This gear turns the drive for a robot's wrist bend through a right angle, and a second drive must pass through its middle. All positions are distances from the wrist centre, where the two gear axes cross, back along the pinion's axis.

- Mate: straight bevel wheel, 26 teeth, module 4, 12 mm face. The ratio is 26 to 18.
- Two ball bearings 55 × 90 × 18 carry it, at 100 to 118 and 237 to 255 mm. A spacer parts them.
- Shims of 0.1 to 0.9 mm before the front bearing set the mesh; a circlip holds the rear one.
- Driving shaft: external involute spline, 42 teeth, module 0.8, pressure angle 20°, from 226 to 263 mm.
- Inside, two bearings of 42 mm outside diameter sit at 42 to 66 mm, and a 30 mm coupling turns at 150 to 222 mm.
- It is fitted from the rear through an 82 mm bore.
- 45 N m peak, about 2,200 rpm, greased.

Gear, hollow shaft and spline socket are one piece, 221 mm long. That saves a second joint in the torque path.

The 18 teeth measure 78.6 mm over the tips and pass the 82 mm bore. At 45 N m the force at mid-face is 45 / 0.0326 = 1,380 N, roughly 100 MPa at the root.

Behind the teeth, a 61 mm collar ends at 99.5 mm and leaves room for a nominal 0.5 mm shim. The 55 mm seats are ground 0.02 mm over size. Between them the shaft is relieved to 54.5 mm, so the front bearing is pressed over the 30 mm of the rear seat, slides freely along the relief, and is pressed again onto its own seat.

The bore steps from 42 mm for the inner bearings to 36, which clears the coupling by 3 mm all round, then to the spline from 224 to 261 mm. The price is a wall of under 3 mm where the tooth gaps run out at the front face.

It is turned from 16MnCr5, its teeth are milled, and it is case-hardened.

The model, in CadQuery:

```python
"""J5 bevel pinion."""

import math
import cadquery as cq


def spaced(count, first=0):
    return [first + k * 360 / count for k in range(count)]


def polar(radius, angle):
    return radius * math.cos(math.radians(angle)), radius * math.sin(math.radians(angle))


FOREARM_LENGTH = 1280
SEAT = 0.02
SMALL_SEAT = 0.012
SHIM = 0.5  # DIN 988, nominal: the shim behind each bevel, 0.1 to 0.9, sets its mesh, and a second under its circlip makes the pair up to 1
CIRCLIP = {55: (52, 2)}  # DIN 471: groove, thickness
PRESSURE_ANGLE = 20
SPLINE_MODULE = 0.8  # involute splines, flank-centred; the broach's flanks are chords
BEVEL_MODULE, BEVEL_BACKLASH, BEVEL_RUN_OUT = 4, 0.2, 0.17
B6004 = (20, 42, 12)
B6011 = (55, 90, 18)
J4_FACE = 1025
WRIST_FACE = J4_FACE - FOREARM_LENGTH
J5_PINION = (18, 26, 12)  # teeth, mate, width


def half_gap(teeth, r):
    """Degrees from the middle of a gap to its involute flank."""
    pitch_r, pressure = SPLINE_MODULE * teeth / 2, math.radians(PRESSURE_ANGLE)
    roll = math.acos(min(pitch_r * math.cos(pressure) / r, 1))
    return math.degrees(math.pi * SPLINE_MODULE / 2 / (2 * pitch_r) + math.tan(roll) - roll - math.tan(pressure) + pressure)


def splined_bore(teeth):
    """Corners of a broached spline; the backlash comes off the shaft."""
    flank = [(r, half_gap(teeth, r)) for r in (SPLINE_MODULE * (teeth / 2 + k) for k in (-0.95, -0.3, 0.45, 1.2))]
    tooth = [(r, -half) for r, half in flank[::-1]] + flank
    return [polar(r, middle + half) for middle in spaced(teeth, 180 / teeth) for r, half in tooth]


def cone_point(bevel, out, across=0):
    """A point on the back cone of a bevel gear whose apex is the origin: out from the pitch circle, and across the tooth."""
    teeth, mate, _ = bevel
    cone = math.atan2(teeth, mate)
    return cq.Vector(BEVEL_MODULE * teeth / 2 + out * math.cos(cone), across, BEVEL_MODULE * mate / 2 - out * math.sin(cone))


def bevel_sizes(bevel):
    """Scale of the small end, depth of the root, and radius and centre of the flank's arc on the back cone."""
    teeth, mate, width = bevel
    reach, pressure = BEVEL_MODULE * math.hypot(teeth, mate) / 2, math.radians(PRESSURE_ANGLE)
    radius = reach * teeth / mate * math.sin(pressure)
    half = math.pi * BEVEL_MODULE / 4 + BEVEL_BACKLASH / 2
    lean = pressure + half * math.sin(pressure) / radius
    return 1 - width / reach, 1.15 * BEVEL_MODULE, radius, (-radius * math.sin(lean), half + radius * math.cos(lean))


def bevel_head(bevel):
    small = bevel_sizes(bevel)[0]
    tip, back = cone_point(bevel, BEVEL_MODULE), cone_point(bevel, -1.5 * BEVEL_MODULE)
    return [(round(2 * p.x, 2), round(p.z, 2)) for p in (tip * small, tip, back)]


def bevel_gap(bevel):
    small, root, radius, (out, across) = bevel_sizes(bevel)
    flank = [(u, across - math.sqrt(radius**2 - (u - out) ** 2)) for u in (-root, 0, 1.15 * BEVEL_MODULE)]
    sections = []
    for size, shift in ((1.05, 0), (small, 0), (small, -BEVEL_RUN_OUT)):
        left, right = ([cone_point(bevel, u, side * v) * size + cone_point(bevel, -root) * shift for u, v in flank] for side in (1, -1))
        sections.append(cq.Wire.assembleEdges([
            cq.Edge.makeThreePointArc(*left),
            cq.Edge.makeLine(left[2], right[2]),
            cq.Edge.makeThreePointArc(*right[::-1]),
            cq.Edge.makeLine(right[0], left[0]),
        ]))
    return cq.Workplane(obj=cq.Solid.makeLoft(sections, True))


def groove(d, floor, start, end):
    return cq.Workplane("XY", origin=(0, 0, start)).circle(d / 2 + 1).circle(floor / 2).extrude(end - start)


SEAT_55 = B6011[0] + SEAT
BORE_42 = B6004[1] - SMALL_SEAT
SOCKET_TEETH, SOCKET_START, SOCKET_END = 42, 224, 261

# Profiles of (diameter, height)
head = bevel_head(J5_PINION)
front, back = head[0][1], head[-1][1]
shoulder = 100 - SHIM
outside = [
    *head,
    (61, back), (61, shoulder - 0.5), (60, shoulder),
    (SEAT_55, shoulder), (SEAT_55, SOCKET_END - 0.5), (SEAT_55 - 1, SOCKET_END),
]
minor_d = SPLINE_MODULE * (SOCKET_TEETH - 2)
inside = [
    (BORE_42 + 1, front), (BORE_42, front + 0.5), (BORE_42, 66),
    (37, 66), (36, 66.5), (36, SOCKET_START),
    (minor_d, SOCKET_START), (minor_d, SOCKET_END - 0.5), (minor_d + 1, SOCKET_END),
]
pinion = (
    cq.Workplane("XZ")
    .polyline([(d / 2, z) for d, z in outside + inside[::-1]])
    .close()
    .revolve(360, (0, 0), (0, 1))
)

# Circlip groove and relief between the seats
clip_floor, clip_thick = CIRCLIP[55]
clip_face = SHIM - WRIST_FACE
pinion = pinion.cut(groove(55, clip_floor, clip_face, clip_face + clip_thick + 0.1))
pinion = pinion.cut(groove(55, 54.5, 124, 231))

# Bevel teeth
gap = bevel_gap(J5_PINION)
for angle in spaced(J5_PINION[0], 180 / J5_PINION[0]):
    pinion = pinion.cut(gap.rotate((0, 0, 0), (0, 0, 1), angle))

# Splined socket
socket = (
    cq.Workplane("XY", origin=(0, 0, SOCKET_START))
    .polyline(splined_bore(SOCKET_TEETH))
    .close()
    .extrude(SOCKET_END - SOCKET_START)
)
pinion = pinion.cut(socket)

result = pinion
```
